In a welding wire feeder this hinged arm presses the inlet's upper roll on the wire. From its pivot, a shoulder screw 7 mm thick and 12 mm long, the roll's M6 screw enters the arm's front face 28 mm outboard and 12 mm up, and an 8 mm tension rod stands upright 62 mm outboard and 34 mm in front of that face, its 17 mm spring seat pressing down at 20 mm up with 90 to 150 N; a ledge 10 mm up carries the arm when there is no wire. The rod swings in and out from the front by hand, the arm then lifts 15°, and it lies in a pocket 11.9 mm deep that leaves 9 mm inboard of the pivot, 73 mm outboard and 9 mm below; 1,500 a year are needed.

The rod pulls at 62 mm and the roll sits at 28 mm, so the arm multiplies the spring by 2.2 and puts about 200 to 330 N on the wire.

The arm is 11.8 mm thick, which leaves 0.2 mm of end play on the 12 mm shoulder. The roll's M6 thread runs right through it, nearly two diameters deep.

A nose, 18 mm wide and 10 mm high, reaches 44 mm forward to the rod and fills the space between ledge and spring seat. At its root 150 N × 34 mm over 18 × 10² / 6 = 300 mm³ is 17 MPa, little for 6061-T6. Its end is forked by an 8.4 mm slot, open to the front, so the rod swings in with 0.2 mm on each side. The top edge is cut back 3.5 mm at 45°, and the spring seat climbs this slope instead of catching on the end.

Plate and nose are milled from one bar in three set-ups, and the arm is left bare.

The part in build123d (millimetres):

```python
"""Inlet pressure arm. The pivot stands at x = -9, y = 106; x runs inboard, y up, and z forward from the arm's front face."""

import math
from collections import namedtuple
from build123d import *

def sin(degrees):
    return math.sin(math.radians(degrees))


def tan(degrees):
    return math.tan(math.radians(degrees))


def grid(us, vs):
    return [(u, v) for u in us for v in vs]


def on_y(y, spots):
    return [Vector(x, y, z) for x, z in spots]


def point(frame, *xyz):
    return (frame * Location(Vector(*xyz))).position


def heading(frame, *xyz):
    return point(frame, *xyz) - frame.position


def standing(origin, z_dir, x_dir):
    return Location(Plane(origin, x_dir, z_dir))


X, Y, Z = Vector(1, 0, 0), Vector(0, 1, 0), Vector(0, 0, 1)
HOME = Location()
Thread = namedtuple("Thread", "pitch core clear head key flats hex_high")  # ISO 261, 273, 4762, 4017
METRIC = {3: Thread(0.5, 2.5, 3.4, 5.5, 2.5, 5.5, 2), 4: Thread(0.7, 3.3, 4.5, 7, 3, 7, 2.8), 5: Thread(0.8, 4.2, 5.5, 8.5, 4, 8, 3.5),
          6: Thread(1, 5, 6.6, 10, 5, 10, 4), 8: Thread(1.25, 6.8, 9, 13, 6, 13, 5.3), 10: Thread(1.5, 8.5, 11, 16, 8, 16, 6.4),
          12: Thread(1.75, 10.2, 13.5, 18, 10, 18, 7.5), 14: Thread(2, 12, 15.5, 21, 12, 21, 8.8), 16: Thread(2, 14, 18, 24, 14, 24, 10)}


class Screws(namedtuple("Screws", "points way size length grip through kind lock washer", defaults=(0, 0, "Screw", "thread lock", 0))):
    """Screws that enter their thread at points, heads toward way, clamping a grip with its washer; through: the wall, if the hole passes it."""

    def seen_from(self, frame):
        back = frame.inverse()
        return self._replace(points=[point(back, p) for p in self.points], way=heading(back, self.way))

    @property
    def name(self):
        locked = self.lock and (0 < self.grip < self.size or self.kind in ("Set screw", "Grease plug"))
        return f"{self.kind} M{self.size}x{self.length}" + (f", {self.lock}" if locked else "")

    def spots(self, frame=HOME):
        return [(p.X, p.Y) for p in self.seen_from(frame).points]

    @property
    def thread_depth(self):
        return self.through or math.ceil(self.length - self.grip + 2 * METRIC[self.size].pitch)

    @property
    def drill_depth(self):
        return self.through or self.thread_depth + 2 * METRIC[self.size].pitch


Seat = namedtuple("Seat", "at way d depth fit", defaults=(False,))
Slot = namedtuple("Slot", "ends way d depth")
LEAD_IN = 0.5
WIRE_LINE = (-20, 96)
FEED_FACE = -2
FEED_X, ROLL_D, ROLL_X, KNOB_X = 11, 44, 37, 71  # rolls and knobs lie evenly about FEED_X
ROLL_SCREWS = Screws(on_y(FEED_FACE, grid((FEED_X - ROLL_X, FEED_X + ROLL_X), [WIRE_LINE[1] - ROLL_D / 2])), -Y, 6, 45, 34)
PRESSURE_AT = standing((FEED_X, FEED_FACE, 0), -Y, X)
PRESSURE_PIVOT = (9, 106)
PRESSURE_THICK = 11.8
NOSE_HALF, NOSE_UNDER, NOSE_TOP, NOSE_LONG, NOSE_CORNER, NOSE_LEAD = 9, 116, 126, 44, 2, 3.5
UPPER_ROLL_SCREWS = [ROLL_SCREWS._replace(points=[p + Z * ROLL_D], through=PRESSURE_THICK) for p in ROLL_SCREWS.points]
PIVOT_D = 7
ROD_PIVOT = (-36, 72)
ROD_D = 8
ROD_PLAY = 0.2
CUT = Mode.SUBTRACT


def level(z):
    return Plane.XY.offset(z)


def across(x):
    """The plane of (y, z) sketches; they grow toward +x."""
    return Plane.YZ.offset(x)


def outline(corners):
    """A face inside corners (u, v), or (u, v, radius) where they are rounded."""
    spots, turns = [Vector(c[0], c[1]) for c in corners], []
    for k, corner in enumerate(corners):
        here = spots[k]
        if len(corner) < 3 or not corner[2]:
            turns.append([here])
            continue
        back, on = (spots[k - 1] - here).normalized(), (spots[(k + 1) % len(spots)] - here).normalized()
        half, radius = back.get_angle(on) / 2, corner[2]
        turns.append([here + back * radius / tan(half), here + (back + on).normalized() * (radius / sin(half) - radius), here + on * radius / tan(half)])
    edges = []
    for turn, following in zip(turns, turns[1:] + turns[:1]):
        if len(turn) == 3:
            edges.append(Edge.make_three_point_arc(*turn))
        if (following[0] - turn[-1]).length > 1e-6:
            edges.append(Edge.make_line(turn[-1], following[0]))
    face = Face(Wire(edges))
    return face if face.normal_at().Z > 0 else outline(corners[::-1])


def rect(u0, v0, u1, v1, radius=0):
    return outline([(u0, v0, radius), (u1, v0, radius), (u1, v1, radius), (u0, v1, radius)])


def oblong(wide, high, radius=0, at=(0, 0), angle=0):
    return Pos(*at) * Rot(0, 0, angle) * rect(-wide / 2, -high / 2, wide / 2, high / 2, radius)


def prism(plane, sketch, amount, taper=0, mode=Mode.ADD):
    faces = sketch if isinstance(sketch, list) else sketch.faces()
    return extrude([plane * face for face in faces], abs(amount), plane.z_dir * math.copysign(1, amount), taper=taper, mode=mode)


def rods(points, way, d, length, mode=Mode.ADD):
    add([Solid.make_cylinder(d / 2, length, Plane(p, z_dir=way)) for p in points], mode=mode)


def tap(*patterns, at=HOME):
    for screws in (pattern.seen_from(at) for pattern in patterns):
        rods(screws.points, -screws.way, screws.size, screws.thread_depth, CUT)
        if not screws.through:
            rods(screws.points, -screws.way, METRIC[screws.size].core, screws.drill_depth, CUT)


def sink(seats):
    tools = []
    for seat in seats:
        mouth = Plane(seat.at, z_dir=-seat.way)
        tools.append(Solid.make_cylinder(seat.d / 2, seat.depth, mouth))
        if seat.fit:
            tools.append(Solid.make_cone(seat.d / 2 + LEAD_IN, seat.d / 2, LEAD_IN, mouth))
    for tool in tools:
        add(tool, mode=CUT)


def cut_slots(*slots):
    for (start, stop), way, d, depth in slots:
        prism(Plane((start + stop) / 2, stop - start, way), oblong((stop - start).length + d, d, d / 2), -depth, mode=CUT)


def pressure_arm_outline(way):
    """way: -1 toward the inlet, 1 toward the outlet."""
    (x, z), boss, tip = PRESSURE_PIVOT, 7, KNOB_X + NOSE_HALF
    corners = [(x - boss, z - boss, 6), (22, z - boss, 10), (KNOB_X - NOSE_HALF - 2, NOSE_UNDER, 10), (tip, NOSE_UNDER, NOSE_CORNER), (tip, NOSE_TOP, NOSE_CORNER),
               (24, NOSE_TOP, 10), (x - boss, z + 5, 6)]
    return outline([(way * u, v, radius) for u, v, radius in corners])


def pressure_nose(way):
    return rect(way * KNOB_X - NOSE_HALF, NOSE_UNDER, way * KNOB_X + NOSE_HALF, NOSE_TOP, NOSE_CORNER)


def pressure_fork(way):
    root = Vector(way * KNOB_X, NOSE_TOP, FEED_FACE - ROD_PIVOT[0] + ROD_PLAY)
    return Slot((root, root + Z * 20), Y, ROD_D + 2 * ROD_PLAY, NOSE_TOP - NOSE_UNDER)


def pressure_eye(way):
    return Seat(Vector(way * PRESSURE_PIVOT[0], PRESSURE_PIVOT[1], 0), Z, PIVOT_D, PRESSURE_THICK)


with BuildPart() as arm:
    prism(level(0), pressure_arm_outline(-1), -PRESSURE_THICK)
    prism(level(0), pressure_nose(-1), NOSE_LONG)
    cut_slots(pressure_fork(-1))
    ramp = [(NOSE_TOP - NOSE_LEAD, NOSE_LONG), (NOSE_TOP, NOSE_LONG - NOSE_LEAD), (NOSE_TOP, NOSE_LONG)]
    prism(across(-KNOB_X - NOSE_HALF), outline(ramp), 2 * NOSE_HALF, mode=CUT)  # lead-in for the spring seat
    sink([pressure_eye(-1)])
    tap(UPPER_ROLL_SCREWS[0], at=PRESSURE_AT)

result = arm.part
```
